- A small lever at the elbow end of an arm support pulls two rods that free a shoulder lock. It turns 5°.
- Datum: its pivot; x along the arm, away from the shoulder; y up.
- Pivot pin: 6.9 mm spigot with an M5 screw.
- Rod swivels: 3.95 mm shanks, 4.95 mm between shoulder and clip, at 52 and 63 mm from the pivot, 62° above x.
- Ball plunger in the plate behind: 34 mm out at 62°; it should snap at half stroke over a 3 mm ball.
- Feeler: M5, at (47, 1). It takes 100 N along y, up to 120 mm to the side of the lever's mid-plane.
- Pull tab: M4 at (32, −2), and 74 mm out at 62°.
- At rest it lies on a block at (−14, −12). A return spring of 7.8 mm bore pushes along x at (11, −21). Inside it, an M4 stop screw with its tip at (6.6, −21) ends the turn.
- Outdoors; 20 a year, for left and right arms.

The feeler sets the strength. It twists the finger with up to 100 N × 0.12 m = 12 N m. At the tab's screw the finger is 15 mm wide less a 4 mm hole, and 4.8 mm thick, so the shear is about 190 MPa. 6061 would yield there, and 7075-T6 has nearly twice the strength.

The lever is laser-cut from 5 mm plate and skimmed to 4.8 mm, which leaves the swivels 0.15 mm of end play. Their holes are reamed and the tab's are tapped.

One flat outline holds everything: an arm up to the rods and the tab, a finger for the feeler, a heel that rests on the block, and a tail for the spring. A tongue 5.6 mm wide on the tail centres the coil and meets the stop screw.

The ball is pressed into a 2.96 mm hole at 64.5°, half a stroke ahead of the plunger. Turned over, the lever fits the other arm.

The model, in FreeCAD:

```python
"""Elbow lever. Its heel rests on the spring block, its tail takes the return spring, and its finger carries tab and feeler: about 190 MPa of shear with 100 N at the feeler's end."""

from math import asin, atan2, cos, hypot, pi, radians, sin
import FreeCAD as App
import Part
from FreeCAD import Vector

TIE_SPIGOT = 7
NOSE_LOW = -22
LEVER_PIVOT, LEVER_ANGLE, LEVER_T, LEVER_STROKE = (289, -10), 62, 4.8, 5
SWIVEL_AT, TIP_AT, TAB_AT, FEELER_AT, FINGER_R, LEVER_TAIL = (63, 52), 74, (32, -2), (47, 1), 6, 11  # from the lever's pivot
FEELER_HOLE = 5.1
DETENT_AT = 34
DETENT_SEAT = 2.96
SPRING_BLOCK_X = 275
STOP_SCREW_Y = -31
SPRING_TONGUE_W = 5.6
SPRING_TONGUE = 2.5


def polar(r, angle):
    return r * cos(radians(angle)), r * sin(radians(angle))


def heading(a, b):
    """Direction of the tangent from circle a to circle b, each (x, y, radius); a negative radius is passed clockwise."""
    return atan2(b[1] - a[1], b[0] - a[0]) + asin((a[2] - b[2]) / hypot(b[0] - a[0], b[1] - a[1]))


def touch(circle, way):
    return Vector(circle[0] + circle[2] * sin(way), circle[1] - circle[2] * cos(way), 0)


def sweep_round(circle, come, go):
    return (go - come) % (2 * pi) if circle[2] > 0 else -((come - go) % (2 * pi))


def outline(circles):
    """A face whose edge runs anticlockwise round the circles; those of negative radius are inside corners."""
    edges = []
    for before, this, after in zip(circles[-1:] + circles[:-1], circles, circles[1:] + circles[:1]):
        come, go = heading(before, this), heading(this, after)
        edges.append(Part.Arc(touch(this, come), touch(this, come + sweep_round(this, come, go) / 2), touch(this, go)).toShape())
        edges.append(Part.LineSegment(touch(this, go), touch(after, go)).toShape())
    return Part.Face(Part.Wire(edges))


def hole(at, radius):
    return Part.makeCylinder(radius, LEVER_T + 2, Vector(at[0], at[1], -LEVER_T / 2 - 1))


TAB_SCREWS = [polar(TIP_AT, LEVER_ANGLE), TAB_AT]
DETENT_BALL = polar(DETENT_AT, LEVER_ANGLE + LEVER_STROKE / 2)

heel = (SPRING_BLOCK_X - LEVER_PIVOT[0], NOSE_LOW - LEVER_PIVOT[1] + 3, 3)
profile = outline([heel, (LEVER_TAIL - 4, -15, -4), (LEVER_TAIL + 2, -26, 2), (LEVER_TAIL + 4, -26, 2), (24, -13, -5), (*TAB_AT, FINGER_R), (*FEELER_AT, FINGER_R), (21, 14, -7),
                   (*TAB_SCREWS[0], 7), (-15, 3, -6)])
lever = profile.translated(Vector(0, 0, -LEVER_T / 2)).extrude(Vector(0, 0, LEVER_T))

tongue = Part.makeBox(2 * SPRING_TONGUE, SPRING_TONGUE_W, LEVER_T,
                      Vector(LEVER_TAIL - SPRING_TONGUE, STOP_SCREW_Y - LEVER_PIVOT[1] - SPRING_TONGUE_W / 2, -LEVER_T / 2))
tongue = tongue.makeFillet(0.5, [e for e in tongue.Edges if e.BoundBox.ZLength > LEVER_T / 2])
lever = lever.fuse(tongue).removeSplitter()

holes = [hole((0, 0), TIE_SPIGOT / 2)]
holes += [hole(at, 2) for at in [polar(r, LEVER_ANGLE) for r in SWIVEL_AT] + TAB_SCREWS]  # reamed for the swivels; M4 for the tab
holes.append(hole(FEELER_AT, FEELER_HOLE / 2))
holes.append(hole(DETENT_BALL, DETENT_SEAT / 2))
lever = lever.cut(holes)

result = lever
Part.show(result)
```
